This hollow shaft carries the first bevel gear in a robot's wrist. A drive tube plugs into its rear, and another shaft runs through it. Distances run rearward from the gear's apex.

- Gear: 30 mm bore, keyed, from 23 to 52, with a 1 mm shim at each end.
- Ball bearings of 30 mm bore: 53 to 66 and 83 to 92. A seal sleeve of 30 mm bore fills the space between them.
- Inside: a needle bearing 18 × 24 × 12 at 78 to 90 and a seal 18 × 24 × 3 at 91 to 94. The inner shaft is 18 mm across ahead of these. Its 22 mm coupling turns at 104 to 139.
- Drive tube: male spline, 30 mm outside, module 0.8, 35 teeth, pressure angle 20°, from 144 to 162. It slides in at assembly.
- From 94 on, the shaft turns in a 38 mm bore.
- Peak torque 25 N m, up to 4,500 rpm.
- 600 a year.

Fits decide this shaft, not strength. It runs from 18 to 164 mm behind the apex. A 30 mm seat, 74 mm long, takes gear, sleeve and bearings in a row. A shoulder of 36 mm stops them at 92, and a circlip groove at the front closes the stack. The 36 mm part leaves 1 mm all round in the 38 mm bore.

The bore steps with its contents: 19 mm round the inner shaft, 24 mm for needle bearing and seal, then 27 mm, which clears the coupling by 2.5 mm. The internal spline is 22 mm long and overlaps the tube's 18 mm by 2 mm at each end. A 31 mm recess ahead of it gives the cutter its run-out. The wall there is 2.5 mm. The torque tells most in the 2.4 mm of wall under the key, where 25 N m causes only about 11 MPa of shear; in the 30 mm seat over the 24 mm bore it is about 8 MPa.

A low key, sunk 3.1 mm, leaves 2.4 mm over the bore. The shaft is turned from tempered 42CrMo4 hollow bar, and the seat is ground for the bearings.

The part in FreeCAD (millimetres):

```python
"""A5 pinion shaft. z runs rearward from its front end, which lies 18 mm behind the gear's apex."""

import math
import FreeCAD as App
import Part
from FreeCAD import Vector

X, Z = Vector(1, 0, 0), Vector(0, 0, 1)
LEAD_IN = 0.5
CIRCLIPS = {30: (28.6, 1.5)}  # DIN 471: groove, thickness
CLIP_PLAY = 0.1
SPLINE_M, SPLINE_ANGLE = 0.8, 20
TUBE_KEY = (8, 18, 3.1)  # width, length and depth in the shaft; the low form spares a tube's wall

# A sliding spline of this outside diameter.
A5_SPLINE = 30
SPLINE_TEETH = math.floor(A5_SPLINE / SPLINE_M) - 2
SPLINE_SHIFT = round((A5_SPLINE / SPLINE_M - 2 - SPLINE_TEETH) / 2, 2)
SPLINE_BORE = A5_SPLINE - 3


def disc(d, z0, z1):
    return Part.makeCylinder(d / 2, z1 - z0, Vector(0, 0, z0))


def stepped(steps, side=1):
    """The (r, z) corners of a row of steps with a lead-in at every edge; side is -1 in a bore."""
    corners, z = [], 0
    for k, (d, length) in enumerate(steps):
        rises = [side * (d - steps[j][0]) / 2 if 0 <= j < len(steps) else 1 for j in (k - 1, k + 1)]
        a, b = (LEAD_IN if rise > LEAD_IN else 0 for rise in rises)
        corners += [(d / 2 - side * a, z), (d / 2, z + a), (d / 2, z + length - b), (d / 2 - side * b, z + length)]
        z += length
    return list(dict.fromkeys(corners))


def turned(outside, inside, grooves, recesses):
    """A turned shape: steps (diameter, length) from z = 0 upward, outside and in the bore; grooves (diameter, z, width) outside, recesses likewise in the bore."""
    corners = stepped(outside) + stepped(inside, -1)[::-1]
    points = [Vector(r, 0, z) for r, z in corners]
    half = Part.Face(Part.makePolygon(points + points[:1]))
    piece = half.revolve(Vector(0, 0, 0), Z, 360)
    for d, z, width in grooves:
        piece = piece.cut(disc(d + 10, z, z + width).cut(disc(d, z, z + width)))
    for d, z, width in recesses:
        piece = piece.cut(disc(d, z, z + width))
    return piece


def keyseat(d, z):
    """The room of a keyseat toward +x, with its middle at z."""
    wide, length, sunk = TUBE_KEY
    x, r, s = d / 2 - sunk, wide / 2, (length - wide) / 2
    a, b = Vector(x, -r, z - s), Vector(x, -r, z + s)
    c, e = Vector(x, r, z + s), Vector(x, r, z - s)
    flat = Part.Wire([
        Part.LineSegment(a, b).toShape(),
        Part.Arc(b, Vector(x, 0, z + s + r), c).toShape(),
        Part.LineSegment(c, e).toShape(),
        Part.Arc(e, Vector(x, 0, z - s - r), a).toShape(),
    ])
    return Part.Face(flat).extrude(X * (sunk + 1))


def clip_groove(d, z):
    """The groove of a circlip whose upper face lies at z."""
    groove, thickness = CIRCLIPS[d]
    return (groove, z - thickness - CLIP_PLAY, thickness + CLIP_PLAY)


def involute_flanks(module, teeth, angle, thickness, radii):
    """The points at the given radii on each flank, anticlockwise from a tooth that lies on +x."""
    pitch, angle = module * teeth / 2, math.radians(angle)
    rolled = [math.acos(min(1, pitch * math.cos(angle) / r)) for r in radii]
    flank = [(r, thickness / 2 / pitch + math.tan(angle) - angle - math.tan(a) + a) for r, a in zip(radii, rolled)]
    return [[(r * math.cos(math.tau * k / teeth - side * a), r * math.sin(math.tau * k / teeth - side * a)) for r, a in flank[::side]] for k in range(teeth) for side in (1, -1)]


def toothed_prism(flanks, z0, z1):
    flanks = [[Vector(x, y, z0) for x, y in flank] for flank in flanks]
    edges = []
    for a, b in zip(flanks, flanks[1:] + flanks[:1]):
        edges += [Part.Arc(*a[k:k + 3]).toShape() for k in range(0, len(a) - 1, 2)]
        edges.append(Part.LineSegment(a[-1], b[0]).toShape())
    return Part.Face(Part.Wire(edges)).extrude(Z * (z1 - z0))


def spline_flanks():
    """Those of the gaps in the hub."""
    thickness = SPLINE_M * (math.pi / 2 + 2 * SPLINE_SHIFT * math.tan(math.radians(SPLINE_ANGLE)))
    root, top = SPLINE_BORE / 2 - 0.1, A5_SPLINE / 2 + 0.15
    return involute_flanks(SPLINE_M, SPLINE_TEETH, SPLINE_ANGLE, thickness, [root + (top - root) * k / 4 for k in range(5)])


MITRE_KEY = 38
CLIP_FROM = 18
OUTSIDE = [(30, 74), (36, 72)]
INSIDE = [(19, 60), (24, 17), (SPLINE_BORE, 69)]
RECESS = (31, 118, 6)
LENGTH = sum(length for _, length in OUTSIDE)

piece = turned(OUTSIDE, INSIDE, [clip_groove(30, 4)], [RECESS])
piece = piece.cut(keyseat(30, MITRE_KEY - CLIP_FROM))
piece = piece.cut(toothed_prism(spline_flanks(), sum(RECESS[1:]), LENGTH))

result = piece
Part.show(result)
```
